This is the part that turns liquid into droplets on a crop-spraying drone. It spins under a small motor and throws pesticide off its rim, in droplets from 75 to 250 µm depending on speed.

Heights are from the motor shaft's 8 mm shoulder. Below it the shaft is 6 mm in diameter for 7 mm, with a flat 2.4 mm from its axis, and then carries an M4 thread. A fixed ring ends 1 mm above the shoulder. From it twelve 1.8 mm jets point straight down, on a radius of 9 mm. The heads of its two screws, 5.5 mm across and 23.5 mm from the axis, hang down to 1.4 mm below the shoulder.

The motor gives 0.14 N m. It must handle 6 L/min at 7,500 rpm, and runs up to 10,000 rpm with less liquid. Users will unscrew the part to rinse it. We need 40,000 a year.

The motor's torque sets the diameter. Liquid leaving the rim takes mass flow × speed × radius²: 0.1 kg/s × 785 rad/s × 0.042² = 0.14 N m. So the disc is 84 mm across; a larger one would cost flow or speed.

At 10,000 rpm the rim moves at 44 m/s, which stresses a plain ring with about 1,360 × 44² = 2.6 MPa. Moulded PA6-GF30 carries that easily and forms all details in one shot.

The jets land on bare disc between the 11 mm hub and the vanes, which start at a radius of 11 mm. Twelve radial vanes bring the liquid up to speed and share it round the disc. Their tops are 2.7 mm below the shoulder, which leaves 1.3 mm under the ring's screw heads. Forty-eight teeth at the rim give it defined points to leave from.

The hub is 7.2 mm high, 0.2 mm more than the shaft's plain length, so that an M4 nut clamps it against the shoulder. A flat in its bore drives it.

With a 7 mm hub the nut stops on the end of the 6 mm shaft, and a hub moulded 0.1 mm short is 0.1 mm loose; from 7.2 mm, the same error still leaves 0.1 mm for the nut to clamp. A nut 7 mm across flats overlaps the 6.1 mm bore by only 0.45 mm a side, so a stainless M4 washer 9 mm across goes under it and overlaps the bore by 1.45 mm.

The model, in build123d:

```python
"""Atomiser disc. z points up to the motor; z = 0 is the disc's underside, and the hub's top meets the shaft's shoulder."""

import math
from build123d import *

SHELL = 2
SPINDLE_D = 6
SPINDLE_FLAT = 2.4
DISC_D = 84
DISC_TEETH = 48


def tan(angle):
    return math.tan(math.radians(angle))


def polar(r, angle):
    return r * math.cos(math.radians(angle)), r * math.sin(math.radians(angle))


def outline(points, radius=0):
    """A face through the points; a third number is that corner's own radius."""
    turn = sum(a[0] * b[1] - a[1] * b[0] for a, b in zip(points, points[1:] + points[:1]))
    with BuildSketch() as sketch:
        Polygon(*[p[:2] for p in (points if turn > 0 else points[::-1])], align=None)
        for x, y, *own in points:
            if r := (own[0] if own else radius):
                fillet(sketch.vertices().sort_by_distance((x, y, 0))[0], r)
    return sketch.sketch.face()


def oblong(x0, x1, y0, y1, radius=0):
    return outline([(x0, y0), (x1, y0), (x1, y1), (x0, y1)], radius)


def drafted(face, z0, z1, angle=0, on=Plane.XY):
    """The face at z0, drawn to z1 and narrowing by the draft angle."""
    way = Vector(0, 0, abs(z1 - z0))
    solid = Solid.extrude_taper(face, way, angle) if angle else Solid.extrude(face, way)
    return on.location * Pos(0, 0, z0) * (solid if z1 > z0 else solid.mirror(Plane.XY))


def slab(length, width, z0, z1, radius=0, angle=0, at=(0, 0)):
    return Pos(*at) * drafted(oblong(-length / 2, length / 2, -width / 2, width / 2, radius), z0, z1, angle)


def rod(d, a, b, angle=0):
    """A round bar of diameter d at a, narrowing toward b by the draft angle."""
    run = Vector(b) - Vector(a)
    plane = Plane(a, z_dir=run)
    return Solid.make_cone(d / 2, d / 2 - run.length * tan(angle), run.length, plane) if angle else Solid.make_cylinder(d / 2, run.length, plane)


def peg(d, z0, z1, angle=0, at=(0, 0)):
    return rod(d, (*at, z0), (*at, z1), angle)


def spindle(z0, z1, play=0):
    """A shaft end with a driving flat."""
    return peg(SPINDLE_D + play, z0, z1).split(Plane.YZ.offset(SPINDLE_FLAT + play / 2), Keep.BOTTOM)


DISC_HUB = 7.2  # 0.2 more than the shaft's plain length, so that nut and washer clamp the hub

with BuildPart() as disc:
    step = 360 / DISC_TEETH
    extrude(outline([polar(DISC_D / 2 - depth, (k + part) * step) for k in range(DISC_TEETH) for depth, part in ((2.5, 0), (0, 0.4), (0, 0.6))]), SHELL)
    add(peg(11, 0, DISC_HUB, 1.5))
    with PolarLocations(24, 12):  # vanes
        add(slab(26, 1.2, 1, 4.5, angle=1.5))
    add(spindle(0, DISC_HUB, 0.1), mode=Mode.SUBTRACT)

result = disc.part
```
